All the water of a pool cleaner, 100 litres a minute at up to 0.3 bar of suction, runs through this tube, which must chop the flow by itself about six times a second for 600 hours and still pass 6 mm grit. Heights count from its inlet end: a chamber's mouth, 50 mm outside and 45.6 mm in the bore, begins at 3 mm, and its bore narrows to 43 mm at the far end; a clamping ring presses from below and sends a funnel 38.7 mm across up to 11.7 mm inside. From 124 mm up, a plain pipe end 28.5 mm in diameter must be gripped and sealed for 18 mm, with the help of a loose ring of 33.9 mm bore and 6.6 mm height. The water is chlorinated, and 30,000 are needed a year.

The tube has to fold millions of times: 600 × 3,600 × 6 = 13 million. It is TPU of 70 Shore A, injection moulded, in a polyether grade, since water slowly breaks polyester ones down.

The waist is a lens, 35 by 14 mm inside, with walls of about 1.5 mm. Its area is about 350 mm², so water passes at 4.7 m/s and drops the pressure by some 11 kPa, which pulls the lips shut over 7 mm each. The side seams are moulded nearly folded, so that shutting hardly strains them. The mould parts on the middles of the lips, where nothing folds.

At the inlet, a 3 mm flange lies on the chamber's mouth, and two ribs squeeze 0.4 mm a side in its bore. A 39.4 mm cup takes the funnel. Above the waist, five rings stiffen the barrel, 2 mm thick, 1.6 mm high and 5 mm from middle to middle. Ribs along the barrel wouldn't suit the mould: if 14 of them pointed outward all round, those at 26° and 51° from the parting would hook behind its halves by 1.4 and 1 mm, and the core behind the wall would keep them from giving way. The rings slide out of both halves, and their sides taper for draft. The cuff's 27.9 mm bore stretches onto the pipe, and a groove outside holds the loose ring.

The part in CadQuery (millimetres):

```python
"""Diaphragm. The drive, in polyurethane of 70 Shore A: fast water sucks its flat waist shut, and suction in the chamber opens it again."""

import math
import cadquery as cq

MOUTH_R = 25
MOUTH_BORE_R = 22.8
DIAPHRAGM_L, DIAPHRAGM_FLANGE, CUFF_L, CUFF_R, CUFF_GRIP = 142, 3, 18, 17, 0.3
WAIST = [(17, 13.5, 13.5, 2, 2, 0), (28, 14.4, 12.3, 1.8, 1.7, 0.08), (42, 16.6, 8.9, 1.5, 1.4, 0.27), (55, 17.5, 7, 1.5, 1.4, 0.35),
         (68, 16.5, 8.6, 1.5, 1.4, 0.28), (81, 14.1, 11.9, 1.9, 1.8, 0.09),
         (92, 12.8, 12.8, 2.2, 2.2, 0)]  # height, half bore across the seams and the lips, wall at each, and how far the seams are pinched
CUP_R, CUP_DEPTH = 19.7, 12
BARREL_RINGS, RING_PITCH = 5, 5  # ribs along the barrel would hook behind the mould's halves
RETAINER_AT = 129
RETAINER_L = 7
INNER_R = 14.25


def revolved(points):
    return cq.Workplane("XZ").polyline(points).close().revolve(360, (0, 0, 0), (0, 1, 0))


def waist(outside):
    """The waist is a lens: its thin seams are moulded nearly folded, so that shutting hardly strains them."""
    sections, count = [], 32
    for z, a, b, seam, lip, pinch in WAIST:
        points = []
        for k in range(count):
            c, s = math.cos(2 * math.pi * (k / count + 0.25)), math.sin(2 * math.pi * (k / count + 0.25))
            normal = cq.Vector(a * s, b * c * (1 - pinch + 3 * pinch * s * s), 0).normalized()
            wall = lip + (seam - lip) * c * c if outside else 0
            points.append(cq.Vector(b * s * (1 - pinch * c * c), a * c, z) + normal * wall)
        edge = cq.Edge.makeSpline(points, periodic=True, parameters=list(range(count + 1)))
        sections.append(cq.Wire.assembleEdges([edge]))
    return cq.Workplane(obj=cq.Solid.makeLoft(sections))


def diaphragm_outside():
    (low, inlet, _, inlet_wall, *_), (high, barrel, _, barrel_wall, *_) = WAIST[0], WAIST[-1]
    bead, band, cuff = MOUTH_BORE_R + 0.4, MOUTH_BORE_R - 0.5, DIAPHRAGM_L - CUFF_L
    mouth = revolved([(0, 0), (MOUTH_R - 0.3, 0), (MOUTH_R - 0.3, DIAPHRAGM_FLANGE), (band, DIAPHRAGM_FLANGE), (band, 5), (bead, 6), (bead, 6.6),
                      (band, 7.6), (band, 9), (bead, 10), (bead, 10.6), (band, 11.6), (band - 1.5, CUP_DEPTH + 2.3),
                      (inlet + inlet_wall + 1.5, CUP_DEPTH + 2.8), (inlet + inlet_wall + 0.1, low), (0, low)])
    top = RETAINER_AT + RETAINER_L
    outlet = revolved([(0, high), (barrel + barrel_wall + 0.1, high), (barrel + barrel_wall + 0.3, cuff - 3), (CUFF_R, cuff - 1),
                       (CUFF_R, RETAINER_AT - 3), (CUFF_R + 0.9, RETAINER_AT - 1.5), (CUFF_R + 0.9, RETAINER_AT - 0.3), (CUFF_R, RETAINER_AT),
                       (CUFF_R, top), (CUFF_R + 0.8, top + 0.3), (CUFF_R + 0.8, top + 1.5), (CUFF_R - 0.7, DIAPHRAGM_L), (0, DIAPHRAGM_L)])
    body = mouth.union(waist(True)).union(outlet)
    middles = [high + RING_PITCH * (k + 1) for k in range(BARREL_RINGS)]
    for z in middles:
        body = body.union(revolved([(barrel + 1, z - 1.2), (CUFF_R - 0.2, z - 0.9), (CUFF_R - 0.2, z + 0.9), (barrel + 1, z + 1.2)]))
    return body


def diaphragm_bore():
    (low, inlet, *_), (high, barrel, *_) = WAIST[0], WAIST[-1]
    cup = revolved([(0, 0), (CUP_R + 0.2, 0), (CUP_R, CUP_DEPTH), (inlet + 1.5, CUP_DEPTH + 0.3), (inlet + 0.1, low), (0, low)])
    outlet = revolved([(0, high), (barrel + 0.1, high), (barrel + 0.1, DIAPHRAGM_L - CUFF_L), (INNER_R - CUFF_GRIP, DIAPHRAGM_L - CUFF_L),
                       (INNER_R - CUFF_GRIP, DIAPHRAGM_L - 1), (INNER_R + 0.3, DIAPHRAGM_L), (0, DIAPHRAGM_L)])
    return cup.union(waist(False)).union(outlet)


result = diaphragm_outside().cut(diaphragm_bore())
```
